Fitters reach a station's valves and pipe nuts through an opening in each flank. Each needs a door leaf, the same for left and right.

- Opening: 330 mm wide, 360 mm high, with 5 mm corners, in a flat 2.28 mm steel wall. The leaf lies on the outside.
- Hinges: two bought lift-off hinges with weld-on flags, rated 18 kg a pair. Their axis stands 18.5 mm outside the opening's edge and 5.5 mm off the wall; the knuckles are 10 mm thick. The door opens through 180°. The wall ends 71.5 mm beyond the axis, so most of the open leaf, with the latch's knob, stands out past it.
- Latch: a bought quarter-turn latch with an M22 body, 20 mm across its flats. Its cam reaches 45 mm from the latch's axis and must catch behind the wall.
- An M6 earth stud near the hinges.
- Total: ten a year.

A flat leaf is enough at this size, so there is nothing to fold. It is laser-cut from 2.28 mm mild steel, to which the hinge flags weld directly, and at 0.354 × 0.384 × 2.28 × 7.85 = 2.4 kg it is light for the hinges.

It laps the opening by 12 mm all round, which makes it 354 by 384 mm. On the hinge side its edge then lies 6.5 mm from the axis and clears the 5 mm radius of the knuckle.

The latch hole sits 33 mm inside the opening's far edge, so the 45 mm cam reaches 12 mm behind the wall. The hole is 22.5 mm round with flats 20.3 mm apart, which stop the latch from turning with its knob. Latch and earth stud lie at mid-height, so the leaf is symmetrical top to bottom and serves either flank. The outline is broken by 0.3 mm; the two holes stay square.

CAD program (build123d, mm):

```python
"""Side door. Alike on both flanks. The hinges' axis is at x = 0, mid-height is y = 0, and the leaf lies on the wall at z = 0"""

from build123d import *

SHEET_BREAK = 0.3
SHEET = 2.28
SIDE_OPENING = (330, 360)
DOOR_EDGE, DOOR_LAP, DOOR_R = 6.5, 12, 5  # a door's edge lies DOOR_EDGE from its hinges' axis
LATCH_THREAD = 22
LATCH_FLATS = 20
LATCH_INSET = 33
STRAP_STUDS_X = (-25, 55)  # a door's earth lead runs between studs on wall and door, so far from its hinges
EARTH_THREAD = 6
VENT_L = 150
VENT_W = 8


def cut_edges(sheet):
    """The square edges along both faces of a sheet piece. Holes for studs, nuts and fittings come after these are broken, and stay square."""
    normals = {}
    for face in sheet.faces():
        for edge in face.edges():
            normals.setdefault(edge, []).append(face.normal_at(edge @ 0.5))
    return [edge for edge, (one, other) in normals.items() if edge.length > 2 * SHEET and abs(one.dot(other)) < 0.5]


def to_hinges(opening):
    """From the middle of an opening to its door's hinges."""
    return opening[0] / 2 + DOOR_LAP + DOOR_EDGE


def to_latch(opening):
    """From a door's hinges to its latch."""
    return to_hinges(opening) + opening[0] / 2 - LATCH_INSET


opening = SIDE_OPENING
vents = ()

with BuildSketch() as latch_hole:
    Circle(LATCH_THREAD / 2 + 0.25)
    Rectangle(LATCH_FLATS + 0.3, LATCH_FLATS + 0.3, mode=Mode.INTERSECT)
with BuildPart() as leaf:
    with BuildSketch():
        with Locations((to_hinges(opening), 0)):
            RectangleRounded(opening[0] + 2 * DOOR_LAP, opening[1] + 2 * DOOR_LAP, DOOR_R)
        for x, y in vents:
            with Locations((to_hinges(opening) + x, y)):
                SlotOverall(VENT_L, VENT_W, mode=Mode.SUBTRACT)
    extrude(amount=SHEET)
    chamfer(cut_edges(leaf), SHEET_BREAK)
    with BuildSketch():
        with Locations((to_latch(opening), 0)):
            add(latch_hole.sketch)
        with Locations((STRAP_STUDS_X[1], 0)):
            Circle(EARTH_THREAD / 2)
    extrude(amount=SHEET, mode=Mode.SUBTRACT)

result = leaf.part
```
